This is the robot's tool flange, between the last reducer and whatever the customer hangs on it. Above is the reducer's output face, which looks down: a 40 mm boss, 6 mm long, and nine M8 threads on an 80 mm circle. They stand in threes, 24° apart, centred at 30°, 150° and 270° from the dowel's direction, anticlockwise as seen from below. Round that face, 4 mm higher, are the reducer's oil seal and its 170 mm case, which stand still.

Below, the face must follow ISO 9409-1 with a 160 mm bolt circle: eleven M12 threads at 30° steps, a 12 mm dowel hole in the twelfth place, and a 100 mm centring recess. Our tools' spigots are 5 mm long.

For calibration, a 6 mm gauge pin comes in level from the dowel's side, 12.5 mm under the reducer's face. The joint carries 180 kg and up to 1,000 Nm of twist. Make it for 600 robots a year.

Customers screw tools on and off, so the threads must last: 42CrMo4, and the M12 run right through the 25 mm thickness. A tool screw that reaches more than 29 mm in would strike the reducer's standing case and seal. The disc is 200 mm across. Face, recess and pilot bore are turned in one chucking, so the tool runs true to the reducer.

The M8 heads have to disappear. The recess is 100 mm wide for 8 mm and then 96 mm down to a web 11 mm thick. Heads on that web end 6 mm above the tool face, 1 mm clear of a 5 mm spigot. A spigot longer than 6 mm would touch them.

Friction carries the twist: nine screws × 25 kN × 0.15 × 0.04 m = 1,350 Nm, against 1,000. The 40 mm bore centres the disc on the reducer's boss. The gauge hole enters the rim at mid-thickness, 8 mm deep.

The model, in build123d:

```python
"""Tool disc: z = 0 on the tool face, the reducer's face at z = 25, the dowel toward +x."""

import math
from collections import namedtuple
from build123d import *

DRAFT = 2
LEAD_IN = 0.8
PITCH = {3: 0.5, 4: 0.7, 5: 0.8, 6: 1, 8: 1.25, 10: 1.5, 12: 1.75, 16: 2, 20: 2.5, 24: 3}
CLEAR = {3: 3.4, 4: 4.5, 5: 5.5, 6: 6.6, 8: 9, 10: 11, 12: 13.5, 16: 17.5, 24: 26}
Reducer = namedtuple("Reducer", "carrier body flange flange_z flange_t length circle screw count crank_r spur bore nose")
WRIST_GEAR = Reducer(126, 170, 210, 10, 22, 54, 192, 8, 12, 40, 53, 30, 40)
MOUTH_ANGLE = 20
WRIST_SYNC_PIN = 6


def polar(r, angle, x=0, y=0):
    return x + r * math.cos(math.radians(angle)), y + r * math.sin(math.radians(angle))


def ring(d, count, start=0):
    return [polar(d / 2, start + 360 * k / count) for k in range(count)]


def level(z, x=0, y=0, out=1):
    return Plane((x, y, z), x_dir=(1, 0, 0), z_dir=(0, 0, out))


def front(x, y=0, z=0, out=1):
    return Plane((x, y, z), x_dir=(0, out, 0), z_dir=(out, 0, 0))


def belt(wheels, grow=0):
    """The outline that wraps the circles (x, y, r) anticlockwise; a negative r is a hollow curve."""
    wheels = [(x, y, r + grow) for x, y, r in wheels]
    if len(wheels) == 1:
        return Wire.make_circle(wheels[0][2], Plane(wheels[0][:2]))
    pairs = list(zip(wheels, wheels[1:] + wheels[:1]))
    normals = [math.degrees(math.atan2(b[1] - a[1], b[0] - a[0]) - math.acos((a[2] - b[2]) / math.dist(a[:2], b[:2]))) for a, b in pairs]
    edges = []
    for k, (a, b) in enumerate(pairs):
        way = math.copysign(1, a[2])
        sweep = way * (way * (normals[k] - normals[k - 1]) % 360)
        edges.append(Edge.make_three_point_arc(*[polar(a[2], normals[k - 1] + sweep * f, *a[:2]) for f in (0, 0.5, 1)]))
        edges.append(Edge.make_line(polar(a[2], normals[k], *a[:2]), polar(b[2], normals[k], *b[:2])))
    return Wire(edges)


def slab(wheels, plane, *heights, edge=0, draft=DRAFT):
    """A drafted prism from the plane to one height, or to one on each side, with its far edges rounded."""
    levels = sorted({0, *heights}) if draft or len(heights) == 1 else heights
    solid = Solid.make_loft([Pos(0, 0, h) * belt(wheels, -abs(h) * math.tan(math.radians(draft))) for h in levels], ruled=True)
    if edge:
        solid = solid.fillet(edge, [e for e in solid.edges() if any(abs(e.center().Z - h) < 0.01 for h in heights)])
    return solid.transform_shape(plane.reverse_transform)


def turned(profile):
    """The profile (r, z) revolved about z; a third number rounds that corner."""
    with BuildPart(mode=Mode.PRIVATE) as part:
        with BuildSketch(Plane.XZ) as outline:
            Polygon(*[p[:2] for p in profile], align=None)
            for r, z, radius in (p for p in profile if len(p) == 3):
                fillet(outline.vertices().sort_by_distance((r, z, 0))[0], radius)
        revolve(axis=Axis.Z)
    return part.part


Cut = namedtuple("Cut", "kind name plane spots d depth pitch cored run", defaults=(0, 0, 0))
CENTRE = [(0, 0)]


def drilled(name, plane, d, depth, spots=CENTRE):
    return Cut("drill", name, plane, spots, d, depth)


def tapped(name, plane, d, depth, spots=CENTRE, pitch=0):
    return Cut("tap", name, plane, spots, d, depth, pitch or PITCH[d])


def reamed(name, plane, d, depth, spots=CENTRE):
    return Cut("ream", name, plane, spots, d, depth, 0.15)


def tap_drill(cut):
    """Diameter and depth of the hole under a thread or a reamer."""
    return round((cut.d - cut.pitch) * 20) / 20, cut.depth + 3 * cut.pitch


def drill_point(cut):
    return 118 if cut.kind == "ream" else 140


def cutter(cut):
    r = cut.d / 2
    if cut.kind in ("face", "groove"):
        return Solid.make_cylinder(r, cut.depth)
    if cut.kind == "channel":
        return turned([(r - 2, 1), (r - 2, -cut.depth), (r + 2, -cut.depth), (r + 2, 1)])
    if cut.kind == "bore":
        return turned([(0, 1), (r + LEAD_IN, 1), (r + LEAD_IN, 0), (r, -LEAD_IN), (r, -cut.depth), (0, -cut.depth)])
    if cut.kind == "mouth":
        flare = cut.depth * math.tan(math.radians(MOUTH_ANGLE))
        return turned([(0, 1), (r + flare, 1), (r + flare, 0), (r - flare, -2 * cut.depth), (0, -2 * cut.depth)])
    if cut.kind == "slot":
        return slab([(0, 0, r), (cut.run, 0, r)], Plane.XY, -cut.depth, 1, draft=0)
    if cut.kind == "pocket":
        return turned([(0, 1), (r, 1), (r, -cut.depth), (0, -cut.depth)])
    point = 1 / math.tan(math.radians(drill_point(cut) / 2))
    if cut.kind == "drill":
        return turned([(0, 1), (r, 1), (r, -cut.depth), (0, -cut.depth - r * point)])
    core, deep = tap_drill(cut)
    if cut.kind == "ream":
        return turned([(0, 1), (r, 1), (r, -deep), (core / 2, -deep), (0, -deep - core / 2 * point)])
    return turned([(0, 1), (r, 1), (r, -cut.depth), (core / 2, -cut.depth), (core / 2, -deep), (0, -deep - core / 2 * point)])


def machined(blank, cuts, rooms=()):
    """The blank, less its cored rooms, with every flat, seat and hole."""
    tools = [cutter(cut) for cut in cuts]
    with BuildPart() as piece:
        add(blank)
        for room in rooms:
            add(room, mode=Mode.SUBTRACT)
        for cut, tool in zip(cuts, tools):
            with Locations(*places(cut)):
                add(tool, mode=Mode.SUBTRACT)
    return piece.part


def places(cut, lift=0):
    return [cut.plane.location * Pos(x, y, lift) for x, y in cut.spots]


POSTS = (30, 150, 270)
Round = namedtuple("Round", "z outside inside cuts", defaults=((), ()))  # from z upward, in steps of (diameter, length, lead-in)


def contour(z, steps, way):
    """The points (r, z) along the steps, with a lead-in on every free corner. way: 1 outside, -1 inside."""
    points = []
    for k, (d, length, *lead) in enumerate(steps):
        c = lead[0] if lead else LEAD_IN
        below, above = (not 0 <= j < len(steps) or way * (d - steps[j][0]) > 2 * c for j in (k - 1, k + 1))
        points += [(d / 2 - way * c, z), (d / 2, z + c)] if below else [(d / 2, z)]
        z += length
        points += [(d / 2, z - c), (d / 2 - way * c, z)] if above else [(d / 2, z)]
    return points


DISC_D, DISC_T, DISC_RECESS, DISC_GRIP = 200, 25, 100, 11
TOOL_BOLTS = tapped("tool screws", level(0, out=-1), 12, DISC_T + 4, ring(160, 6, 30))
TOOL_DOWEL, TOOL_DOWEL_D, DISC_SCREWS = [(80, 0)], 12, [polar(40, post + a) for post in POSTS for a in (-24, 0, 24)]
DISC_GAUGE_HOLE = reamed("gauge hole", front(DISC_D / 2, 0, DISC_T / 2), WRIST_SYNC_PIN, 8)
TOOL_DISC = Round(0, [(DISC_D, DISC_T, 1.5)], [(DISC_RECESS, 8), (DISC_RECESS - 4, DISC_T - DISC_GRIP - 8), (WRIST_GEAR.nose, DISC_GRIP)],
                  [TOOL_BOLTS._replace(spots=ring(160, 12)[1:]), DISC_GAUGE_HOLE, reamed("dowel hole", TOOL_BOLTS.plane, TOOL_DOWEL_D, 14, TOOL_DOWEL), drilled("carrier screws", level(DISC_T - DISC_GRIP, out=-1), CLEAR[8], DISC_GRIP + 1, DISC_SCREWS)])
piece = TOOL_DISC

outside = contour(piece.z, piece.outside, 1)
inside = contour(piece.z, piece.inside, -1) or [(0, piece.z), (0, outside[-1][1])]

result = machined(turned(outside + inside[::-1]), piece.cuts)
```
